- This part closes the gear room of a servo, holds the upper shaft supports and fixes the servo to its bay.
- Datum: x from mid-length toward the lead, z up from the case screws' heads, 0.6 mm below the housing's base.
- Housing below: 40 x 21 mm, seam at z 23.6. Four 1.8 mm screws come up at x ±18.1, y ±8.6 to z 29.4. Its lips stand inside the cover's walls with 0.05 mm play and locate it: 2.6 mm high at the sides, 0.8 mm at the ends.
- Bay face at z 29.8; holes 48.6 x 10.5 mm apart for 6.2 mm rubber mounts that slide in from the ends.
- Output bearing 13 x 3.5 mm at x 9.5, underside at z 36.2, 380 N. Its 6 mm shaft passes up through the cover.
- Bushes 3.6 x 2 mm, 3.64 mm over the knurl, undersides at z 36.1, at x -1.5 (230 N) and -10.5.
- Gears turn up to z 36; the widest is 17.7 mm across, at x 9.5, and ends at z 32.8.
- A 3 mm wide lug on the output, 8.9 mm in radius and up to z 35.9, must be stopped 95° either side of +x against 2.35 N m.
- A lever turns above z 41.1.
- A label 11.8 x 15.4 x 0.2 mm is glued on top at x -5.5.
- Dry use; 100,000 a year.

Lugs, seats and stops all belong to one closed shell, which at 100,000 a year means a moulding. PA6-GF30 carries the 380 N bearing load. The tool parts at the lugs' underside, where the cover is widest, and the draft runs both ways from there.

The bearing ends at z 39.7, so a round boss rises to z 40.7 over it and leaves 0.4 mm under the lever. Its seat is a full circle, 0.04 mm tight. The lugs are 3 mm thick, with a small cove at the wall and mouths 3.3 mm wide for the rubber mounts.

Each stop is a buttress tied into the side wall, with its face square to the lug. At stall it takes 2,350 / 7.7 = 305 N on about 5 mm², or 60 MPa. A core hole keeps it from becoming a thick lump. The screws form their own threads in 1.5 mm pilot holes in the corner posts.

CAD program (FreeCAD, mm):

```python
"""Top cover."""

import math
import FreeCAD as App
import Part
from FreeCAD import Vector

CASE_L, CASE_W, CASE_R = 40, 21, 1
WALL, INSIDE_R = 1.2, 0.3
DRAFT, LEAD_IN = 0.5, 0.3
Z_HIGH_SEAM = 23.6
Z_LUG, Z_ROOF, Z_PAD, Z_BOSS = 29.8, 38.2, 39.2, 40.7
SLIT_L, SLIT_H = 24.8, 0.3  # prising slits in the seam, one on each side
SCREW_X, SCREW_Y = 18.1, 8.6
SCREW_CLEAR, SCREW_PILOT, PILOT_DEPTH = 2, 1.5, 6.5
POST_R = 1.9
CORNERS = [(sx * SCREW_X, sy * SCREW_Y) for sx in (1, -1) for sy in (-1, 1)]
LUG_L, LUG_W, LUG_T, LUG_R, LUG_COVE = 55.3, 20.2, 3, 1.3, 0.3
MOUNT_X, MOUNT_Y, MOUNT_D, MOUNT_MOUTH = 48.6, 10.5, 6.2, 3.3  # standard servo bay, holes for rubber mounts
MOUTH_R = 0.4
SLOPE_X, SLOPE_DROP = -8.5, 1.7  # the roof falls toward -X
BEVEL_L, BEVEL_DROP = 2.2, 1.7  # and is bevelled at the cable end
PAD_FROM, PAD_TO, PAD_W, BULGE_R, NOSE_R = -13, 17.8, 18.8, 10.2, 5.3
PAD_R = 0.6
BOSS_R, BOSS_EDGE, EDGE_R = 8.2, 0.8, 0.3
PAD_BLEND, BOSS_BLEND, SOFT_EDGE = 1.5, 0.5, 0.2
LABEL_X = -5.5
LABEL_L = 12.2
LABEL_W = 15.8
LABEL_R = 1.2
LABEL_SINK = 0.3
Z_CEILING = 37.9
STAGES = [(9, 48, 0.3), (11, 49, 0.3), (9, 36, 0.4), (10, 34, 0.5)]
CENTRES = [(pinion + wheel) * module / 2 for pinion, wheel, module in STAGES]
OUTPUT_X = 9.5
CENTRE_X = OUTPUT_X - CENTRES[3]
SECOND_X = CENTRE_X - CENTRES[1]  # the second bush
Z_GEARS_TOP = 36
END_PLAY = 0.1
BUSH_D = 3.6
BUSH_L = 2
BUSH_PROUD = 0.2
BUSH_BOSS_R = 2.9
Z_HIGH_BUSH = Z_GEARS_TOP + END_PLAY
BEARING_BORE = 6
BEARING_D = 13
BEARING_W = 3.5
SEAT_PRESS = 0.04
RELIEF_D = 11.6
RELIEF_H = 0.2
Z_HIGH_BEARING = 36.2
SEAT_R = BEARING_D / 2 + WALL
STOP_W = 3
STOP_ANGLE = 95
Z_STOP, STOP_BACK, STOP_FOOT_X, STOP_CORE, STOP_CORE_D = 33.2, 2.9, 0, (4.9, 8), 1.5  # its buttresses in the cover


def outline(plan, z, inset=0):
    """The closed wire of a plan at a height.

    A plan lists its arcs counterclockwise as (x, y, radius), hollow ones with
    a negative radius; tangent lines join them.
    """
    arcs = [(Vector(x, y, z), radius - inset) for x, y, radius in plan]
    ways, lines = [], []
    for (a, ra), (b, rb) in zip(arcs, arcs[1:] + arcs[:1]):
        gap = b - a
        way = math.atan2(gap.y, gap.x) - math.acos(max(-1, min(1, (ra - rb) / gap.Length)))
        out = Vector(math.cos(way), math.sin(way), 0)
        start, end = a + out * ra, b + out * rb
        if (end - start).Length < 1e-4:  # the arcs touch
            end = start
        ways.append(way)
        lines.append((start, end))
    edges = []
    for i, (centre, radius) in enumerate(arcs):
        turn = (ways[i] - ways[i - 1]) % (2 * math.pi)
        if radius < 0:
            turn -= 2 * math.pi
        middle = ways[i - 1] + turn / 2
        through = centre + Vector(math.cos(middle), math.sin(middle), 0) * radius
        start, end = lines[i]
        edges.append(Part.Arc(lines[i - 1][1], through, start).toShape())
        if (end - start).Length > 1e-4:
            edges.append(Part.LineSegment(start, end).toShape())
    return Part.Wire(edges)


def drafted(plan, z_from, z_to, angle=DRAFT):
    """The plan, extruded from one height to another and narrowing by the draft."""
    inset = abs(z_to - z_from) * math.tan(math.radians(angle))
    return Part.makeLoft([outline(plan, z_from), outline(plan, z_to, inset)], True, True)


def four_ways(quarter):
    """A whole plan from the arcs of its +X +Y quarter."""
    half = quarter + [(-x, y, r) for x, y, r in reversed(quarter)]
    return half + [(x, -y, r) for x, y, r in reversed(half)]


def rounded_plan(length, width, radius):
    return four_ways([(length / 2 - radius, width / 2 - radius, radius)])


def room_plan():
    """The room between the walls and the four screw posts"""
    r = INSIDE_R + 0.08
    return four_ways([
        (CASE_L / 2 - WALL - r, SCREW_Y - POST_R - r, r),
        (SCREW_X, SCREW_Y, -POST_R),
        (SCREW_X - POST_R - r, CASE_W / 2 - WALL - r, r),
    ])


def pad_plan(inset=0):
    left, right, side = PAD_FROM + inset, PAD_TO - inset, PAD_W / 2 - inset
    bulge, nose, blend = BULGE_R - inset, NOSE_R - inset, PAD_BLEND + inset
    bulge_y = math.sqrt((bulge + blend) ** 2 - (right + blend - OUTPUT_X) ** 2)
    nose_y = math.sqrt((nose + blend) ** 2 - (left - blend - SECOND_X) ** 2)
    upper = [
        (right + blend, bulge_y, -blend),
        (right - PAD_R, side - PAD_R, PAD_R),
        (left + PAD_R, side - PAD_R, PAD_R),
        (left - blend, nose_y, -blend),
    ]
    lower = [(x, -y, r) for x, y, r in reversed(upper)]
    return [(OUTPUT_X, 0, bulge)] + upper + [(SECOND_X, 0, nose)] + lower


def lug_plan():
    """The lugs with four open holes, their mouths rounded"""
    x, y, r = MOUNT_X / 2, MOUNT_Y / 2, MOUNT_D / 2
    lip = MOUNT_MOUTH / 2 + MOUTH_R
    lip_x = x + math.sqrt((r + MOUTH_R) ** 2 - lip ** 2)
    end_x = LUG_L / 2 - MOUTH_R
    return four_ways([
        (end_x, y - lip, MOUTH_R),
        (lip_x, y - lip, MOUTH_R),
        (x, y, -r),
        (lip_x, y + lip, MOUTH_R),
        (end_x, y + lip, MOUTH_R),
        (LUG_L / 2 - LUG_R, LUG_W / 2 - LUG_R, LUG_R),
    ])


def roof_profile(inset=0):
    """The top cover from the side: sloped at the -X end, bevelled at the cable end."""
    end, top = CASE_L / 2, Z_ROOF - inset
    corners = [(-end, 0), (end, 0), (end, top - BEVEL_DROP), (end - BEVEL_L - inset / 3, top), (SLOPE_X, top), (-end, top - SLOPE_DROP)]
    points = [Vector(x, -CASE_W, z) for x, z in corners]
    body = Part.Face(Part.makePolygon(points + points[:1])).extrude(Vector(0, 2 * CASE_W, 0))
    bends = [e for e in body.Edges if e.BoundBox.ZMin > top - 0.01 and e.BoundBox.XLength < 0.1]
    return body.makeFillet(1.5, bends)


def bearing_seat(x, z_mouth):
    """The room for an outer ring, from its mouth upward: lead-in, full round seat, and relief under the inner ring."""
    r, mouth = (BEARING_D - SEAT_PRESS) / 2, Vector(x, 0, z_mouth)
    return [
        Part.makeCone(r + LEAD_IN, r, LEAD_IN, mouth),
        Part.makeCylinder(r, BEARING_W, mouth),
        Part.makeCylinder(RELIEF_D / 2, BEARING_W + RELIEF_H, mouth),
    ]


def bush_seat(x, z_mouth):
    """The room for a pin bush, likewise."""
    r, mouth = BUSH_D / 2, Vector(x, 0, z_mouth)
    return [Part.makeCone(r + 0.2, r, LEAD_IN, mouth), Part.makeCylinder(r, BUSH_L - BUSH_PROUD, mouth)]


def stops():
    """Two buttresses on the side walls, whose faces meet the stop lug squarely."""
    def corner(out, back):
        turn = App.Rotation(Vector(0, 0, 1), STOP_ANGLE)
        return Vector(OUTPUT_X, 0, 0) + turn.multVec(Vector(out, STOP_W / 2 + back, 0))

    inner, in_wall = BEARING_D / 2 + 0.15, corner(CASE_W / 2 - WALL + 0.4, 0)
    wide = [corner(inner, 0), in_wall, Vector(STOP_FOOT_X, in_wall.y, 0), corner(inner, STOP_BACK)]
    z_root = Z_CEILING + 0.1
    inset = (z_root - Z_STOP) * math.tan(math.radians(DRAFT))
    narrow = []
    for i, point in enumerate(wide):
        a = (point - wide[i - 1]).normalize()
        b = (wide[(i + 1) % len(wide)] - point).normalize()
        narrow.append(point + (b - a) * (inset / a.cross(b).z))
    wires = []
    for points, z in ((wide, z_root), (narrow, Z_STOP)):
        wires.append(Part.makePolygon([Vector(p.x, p.y, z) for p in points + points[:1]]))
    stop = Part.makeLoft(wires, True, True)
    return [stop, stop.mirror(Vector(0, 0, 0), Vector(0, 1, 0))]


# shell, widest at the lugs' underside
case_plan = rounded_plan(CASE_L, CASE_W, CASE_R)
cover = drafted(case_plan, Z_LUG, Z_ROOF + 1).common(roof_profile())
eaves = [e for e in cover.Edges if e.BoundBox.ZMin > Z_ROOF - 2 and not (e.Length > CASE_W - 1 and abs(e.CenterOfMass.y) < 1)]
cover = cover.makeFillet(EDGE_R, eaves)
cover = cover.fuse(drafted(case_plan, Z_LUG, Z_HIGH_SEAM)).removeSplitter()

# raised pad, output boss and label recess
pad = drafted(pad_plan(), Z_PAD - 3, Z_PAD, 1)
pad = pad.makeFillet(EDGE_R, [e for e in pad.Edges if e.BoundBox.ZMin > Z_PAD - 0.01])
boss_h = Z_BOSS - Z_PAD
boss = Part.makeCone(BOSS_R, BOSS_R - boss_h * math.tan(math.radians(2)), boss_h, Vector(OUTPUT_X, 0, Z_PAD))
pad = pad.fuse(boss).removeSplitter()
pad = pad.makeFillet(BOSS_BLEND, [e for e in pad.Edges if isinstance(e.Curve, Part.Circle) and abs(e.Curve.Radius - BOSS_R) < 0.01])
pad = pad.makeFillet(BOSS_EDGE, [e for e in pad.Edges if e.BoundBox.ZMin > Z_BOSS - 0.01])
cover = cover.fuse(pad).removeSplitter()
label = Part.Face(outline(rounded_plan(LABEL_L, LABEL_W, LABEL_R), Z_PAD - LABEL_SINK)).extrude(Vector(0, 0, LABEL_SINK))
cover = cover.cut(label.translated(Vector(LABEL_X, 0, 0)))

# lugs with four open holes
plate = drafted(lug_plan(), Z_LUG, Z_LUG + LUG_T)
plate = plate.makeFillet(SOFT_EDGE, [e for e in plate.Edges if e.BoundBox.ZMin > Z_LUG + LUG_T - 0.01])
cover = cover.fuse(plate).removeSplitter()

# coves between the lugs and the end walls
cove_x, cove_y = CASE_L / 2 + LUG_COVE - 0.05, CASE_W / 2 - CASE_R
z_low, z_high = Z_LUG + LUG_T, Z_LUG + LUG_T + LUG_COVE
bow = LUG_COVE * math.sqrt(0.5)
low = [Vector(side * cove_x, -cove_y, z_low) for side in (-1, 1)]
mid = [Vector(side * (cove_x - bow), -cove_y, z_high - bow) for side in (-1, 1)]
high = [Vector(side * (cove_x - LUG_COVE), -cove_y, z_high) for side in (-1, 1)]
cove = Part.Wire([
    Part.LineSegment(low[0], low[1]).toShape(),
    Part.Arc(low[1], mid[1], high[1]).toShape(),
    Part.LineSegment(high[1], high[0]).toShape(),
    Part.Arc(high[0], mid[0], low[0]).toShape(),
])
cover = cover.fuse(Part.Face(cove).extrude(Vector(0, 2 * cove_y, 0))).removeSplitter()

# gear room, higher under the pad
room = drafted(room_plan(), Z_HIGH_SEAM, Z_ROOF).common(roof_profile(WALL))
around_r = BULGE_R - WALL + 0.1
around = Part.makeCone(around_r, around_r + 3 * math.tan(math.radians(1)), 3, Vector(OUTPUT_X, 0, Z_CEILING - 3))
under_pad = drafted(pad_plan(WALL), Z_CEILING - 3, Z_CEILING, 1).cut(around)
under_pad = min(under_pad.Solids, key=lambda s: s.CenterOfMass.x)
cover = cover.cut(room.fuse(under_pad).removeSplitter())

# bosses for the upper bearing and two bushes
z_bush = Z_HIGH_BUSH + BUSH_PROUD
bosses = [Part.makeCylinder(SEAT_R, Z_CEILING - Z_HIGH_BEARING, Vector(OUTPUT_X, 0, Z_HIGH_BEARING))]
holes = [Part.makeCylinder(BEARING_BORE / 2 + 0.2, Z_BOSS - Z_HIGH_BEARING, Vector(OUTPUT_X, 0, Z_HIGH_BEARING))]
holes += bearing_seat(OUTPUT_X, Z_HIGH_BEARING)
for x in (CENTRE_X, SECOND_X):
    bosses.append(Part.makeCylinder(BUSH_BOSS_R, BUSH_L - BUSH_PROUD + 0.1, Vector(x, 0, z_bush)))
    holes += bush_seat(x, z_bush)

# stops, about 5 degrees beyond each end of the travel
cover = cover.multiFuse(bosses + stops()).removeSplitter()
for side in (-1, 1):
    foot = Vector(STOP_CORE[0], side * STOP_CORE[1], Z_STOP)
    holes.append(Part.makeCone(STOP_CORE_D / 2, STOP_CORE_D / 2 - 0.1, Z_ROOF - WALL - Z_STOP, foot))

# pilot holes for the case screws, and the slits of the seam
for x, y in CORNERS:
    holes.append(Part.makeCylinder(SCREW_PILOT / 2, PILOT_DEPTH, Vector(x, y, Z_HIGH_SEAM)))
    holes.append(Part.makeCone(SCREW_CLEAR / 2, SCREW_PILOT / 2, 0.5, Vector(x, y, Z_HIGH_SEAM)))
holes.append(Part.makeBox(SLIT_L, CASE_W + 1, SLIT_H, Vector(-SLIT_L / 2, -(CASE_W + 1) / 2, Z_HIGH_SEAM)))
for hole in holes:
    cover = cover.cut(hole)

result = cover.removeSplitter()
Part.show(result)
```
